At the rear of a sliding saddle, something must sweep chips and dirty oil off the top of each guideway before the saddle runs over it. The way is ground steel, 54 mm wide. Take its outer top edge as datum. The saddle's end face has two M5 tapped holes, 9 and 53 mm inward and 11 mm up. A 2 mm steel strip clamps your part against that face; it covers 0 to 62 mm inward and 2 to 20 mm up. An oil nipple begins 26 mm up. The saddle moves at up to 125 mm/s in both directions, always with way oil present. Two per machine, 400 a year. Fitters replace it when it is worn.

It has to follow the way closely and live in oil, so I use nitrile rubber, cut flat from 5 mm sheet. A moulded lip would wipe with less drag, but 400 a year don't justify a mould for a part that a plain edge can do.

The piece is 62 mm wide, like the strip that clamps it, and covers the full 54 mm of the way. It is 20.5 mm high. Its top is level with the strip, and its lower edge would reach 0.5 mm below the way's surface, so it is pressed on by that much. Only the lowest 2.5 mm stand free under the strip, which keeps the edge stiff enough to push chips in either direction.

Two 5.5 mm holes, 44 mm apart, take the M5 screws.

CAD program (OpenSCAD, mm):

```openscad
/*
Wiper, drawn flat: x runs across the way, y up, z through the sheet.

The origin lies midway between the screw holes, 31 mm inward of the way's outer top edge and 11 mm above it.
WAY_Z and WIPER_SCREW_Z are heights above the underside of the slide's base; only their difference counts here.
*/

$fn = 96;

WAY_Z = 195;
WIPER_PRESS = 0.5;
WIPER_L = 62;
WIPER_H = 20;
WIPER_T = 5;
WIPER_SCREWS = 44;
WIPER_SCREW_Z = 206;
CLEAR_M5 = 5.5;

module wiper() {
    linear_extrude(WIPER_T)
        difference() {
            translate([-WIPER_L / 2, WAY_Z - WIPER_PRESS - WIPER_SCREW_Z])
                offset(r = 1) offset(delta = -1)
                    square([WIPER_L, WIPER_H + WIPER_PRESS]);
            for (x = [-WIPER_SCREWS / 2, WIPER_SCREWS / 2])
                translate([x, 0])
                    circle(d = CLEAR_M5);
        }
}

wiper();
```
